An indoor dry-type transformer of up to 4000 kg stands on two of these, 410 mm to the left and right of its middle, so each takes 20 kN; they stay in a dry room at up to 40 °C. From the middle of the foot, the floor has M16 anchors 410 mm to the front and to the rear, and two 45 mm round posts carry the core frame 185 mm to the front and to the rear. Between the posts lies an insulating sheet, 130 mm wide and 310 mm long, under the core's support; posts and sheet sit 55 mm above the floor. The foot also joins the front and rear frames to one earth, must stay within the transformer's depth of 1100 mm, and is needed 600 times a year.

The foot has to spread 20 kN onto the floor and offer one level seat for two posts and a 130 mm sheet. A 140 x 55 x 8 channel of S235, laid with its web on top, does both without any fabrication: it is sawn to length, drilled and painted. The 140 mm web takes the sheet with 5 mm to spare on each side, and the posts can be welded straight onto it, which also carries the earth from front to rear.

Both flanges stand on the floor along their whole length, so the foot doesn't have to span between supports. The floor sees 19,600/(2 x 8 x 930) = 1.3 MPa.

The length of 930 mm puts each end 55 mm beyond its anchor and stays well inside the 1100 mm depth. The anchor holes are 18 mm, which gives an M16 anchor 2 mm of play for errors in the floor's drilling.

The model, in OpenSCAD:

```openscad
// Foot. The origin is in the middle of the web's top, where posts and sheet sit; the floor is at z = -55.

$fn = 96;

FRONT = -1;
CHANNEL_H = 140;
CHANNEL_B = 55;
CHANNEL_T = 8;
FOOT_L = 930;
ANCHOR_Y = 410;  // M16 anchors on 820 x 820
ANCHOR_D = 18;

eps = 0.1;

// The back lies on x = 0, and the flanges point to that side.
module channel_section(side) {
    difference() {
        translate([side * CHANNEL_B / 2, 0])
            square([CHANNEL_B, CHANNEL_H], center = true);
        translate([side * (CHANNEL_B / 2 + CHANNEL_T), 0])
            square([CHANNEL_B, CHANNEL_H - 2 * CHANNEL_T], center = true);
    }
}

module foot() {
    difference() {
        rotate([90, 0, 0])
            linear_extrude(height = FOOT_L, center = true)
                rotate(90)
                    channel_section(FRONT);
        for (y = [-ANCHOR_Y, ANCHOR_Y])
            translate([0, y, -CHANNEL_T - eps])
                cylinder(d = ANCHOR_D, h = CHANNEL_T + 2 * eps);
    }
}

foot();
```
